Neighbouring rollers in a crossed roller bearing would rub and tip if they touched. A small separator goes between each pair.

- Rollers: 6 across, 5.8 long, 36 on an 84 pitch circle; neighbours' axes cross at nearly 90°.
- Nearest surfaces of two neighbours: 1.293 apart.
- The raceways form a channel 6 square, which the separator must not touch.
- The full row of 36 gaps needs 0.5 to 1 mm of total play, for damp and warmth.
- This separator fills 34 of the gaps. The two beside the last roller take flat ones, so that it can slide in from the filling hole; that pair is cut to the thickness that sets the row's play.
- Grease must get between the rollers.
- Slow motion, below 50 rpm, greased for life.
- 102,000 a year.

A hundred thousand small identical pieces suit a mould, and PA6 slides well on greased steel. Each face has a hollow of radius 3.05, just over the roller's 3.0, and the two hollows cross at 90° as the rollers do. Bedded on both, the spacer keeps itself in place and stays off the raceways with a diameter of 5.1.

The thickness that counts is the waist between the hollows. At 1.27, with the flat pair as thick, it gives 36 × (1.293 − 1.27) = 0.8 mm of play in the row. A waist only 0.01 thicker takes 34 × 0.01 = 0.34 mm of that and leaves just under 0.5. A PA6 moulding can't be trusted to come closer, so each row's play is measured and its flat pair cut to suit. Over its edges the spacer is 3 high, so it reaches round the rollers. A 1.5 hole through the waist lets grease pass to both.

The model, in CadQuery:

```python
"""Roller spacer. Two crossed hollow faces and a grease hole."""

import cadquery as cq

SPACER_D, SPACER_T, SPACER_HOLE_D, SADDLE_R = 5.1, 3, 1.5, 3.05  # bedded on both rollers, a spacer clears the raceways
SPACER_WAIST = 1.27  # neighbouring rollers are 1.293 apart: 0.8 of play in the whole row, for damp and warmth

spacer = (
    cq.Workplane("XY")
    .circle(SPACER_D / 2)
    .circle(SPACER_HOLE_D / 2)
    .extrude(SPACER_T / 2, both=True)
)
for side, lying in ((1, "YZ"), (-1, "XZ")):
    saddle = (
        cq.Workplane(lying)
        .center(0, side * (SPACER_WAIST / 2 + SADDLE_R))
        .circle(SADDLE_R)
        .extrude(SPACER_D, both=True)
    )
    spacer = spacer.cut(saddle)

result = spacer
```
